- Guides the foot of a telescopic handle's inner tube inside the outer one, and stops it from being pulled out. Two of this piece, face to face, surround the tube.
- Datum: the inner tube's foot.
- Inner tube: 25 x 10 mm, corners 2.5 mm, wall 1.2 mm. A 10.3 mm hole passes through both broad faces, 15 mm above the foot.
- Outer tube's bore: 28.4 x 13.4 mm, corners 2.2 mm.
- The stop is a strip 22 mm wide and 1.4 mm thick, its corners rounded to 1 mm, on the bore's broad face. It must be met 30 mm above the foot.
- Pull at the stop: 150 N.
- 200,000 a year; runs dry, with some sand.

There is 1.7 mm between the tubes' broad faces, so the bush can only be a thin shell. At 1.4 mm thick it leaves 0.25 mm to the outer tube there and 0.2 mm at the narrow sides. Acetal slides dry on painted steel and moulds well in such walls.

Each shell is 30 mm long, from the foot to the stop. Its top edge overlaps the strip by 1.15 x 20 mm between the strip's rounded corners: 150/23 = 6.5 MPa.

A 10 mm peg drops into the tube's hole and carries the pull. It is cored from outside to keep the 1.4 mm wall, and its ring of 38 mm² sees 4 MPa in shear even if one shell takes everything. No fastener is needed, because the outer tube keeps both shells on their pegs. The shells stop 0.5 mm short of the middle plane, so they always seat on the tube and never on each other.

The model, in OpenSCAD:

```openscad
// Stop bush. One of two half shells, each pegged in the inner tube's foot;
// z leaves the tube's middle, y runs along it from 15 mm above the foot.

$fn = 96;

DRAFT = 0.6;
OUTER = [30, 15, 0.8, 3];
INNER = [25, 10, 1.2, 2.5];
PEG_D = 10;
BUSH_H = 30;
LINER = 1.4;

face = INNER[1] / 2 + 0.05;
foot_x = INNER[0] / 2 + 0.15;
top_x = INNER[0] / 2 + 0.1;

foot_z = 0.5;
width = INNER[0] + 0.2 + 2 * LINER;
height = face + LINER - foot_z;
eps = 0.01;

// A peg on z = 0, or with an inset its core. Its root reaches eps below.
module peg(length, inset = 0) {
    r = PEG_D / 2 - inset;
    translate([0, 0, -eps])
        cylinder(h = length + eps, r1 = r + eps * tan(1), r2 = r - length * tan(1));
}

// A bar along y with drafted sides and rounded top edges.
// foot and top are [half width, z]; the sides run on below the foot.
module arch(foot, top, r) {
    low = foot + (foot - top) * 2 * r / (top[1] - foot[1]);
    rotate([90, 0, 0])
        linear_extrude(2 * BUSH_H, center = true)
            offset(r = r) offset(delta = -r)
                polygon([low, top, [-top[0], top[1]], [-low[0], low[1]]]);
}

module body() {
    h = height + eps;
    intersection() {
        arch([width / 2, foot_z],
             [width / 2 - height * tan(DRAFT), face + LINER],
             OUTER[3] - OUTER[2]);
        // foot and drafted ends
        translate([0, 0, foot_z])
            linear_extrude(h, scale = [1, 1 - 2 * h * tan(DRAFT) / BUSH_H])
                square([width + 2, BUSH_H], center = true);
    }
}

module bore() {
    arch([foot_x, 0], [top_x, face], INNER[3]);
}

difference() {
    union() {
        difference() {
            body();
            bore();
        }
        translate([0, 0, face]) rotate([180, 0, 0]) peg(2.5);
    }
    translate([0, 0, face + LINER]) rotate([180, 0, 0]) peg(2.5, LINER);
}
```
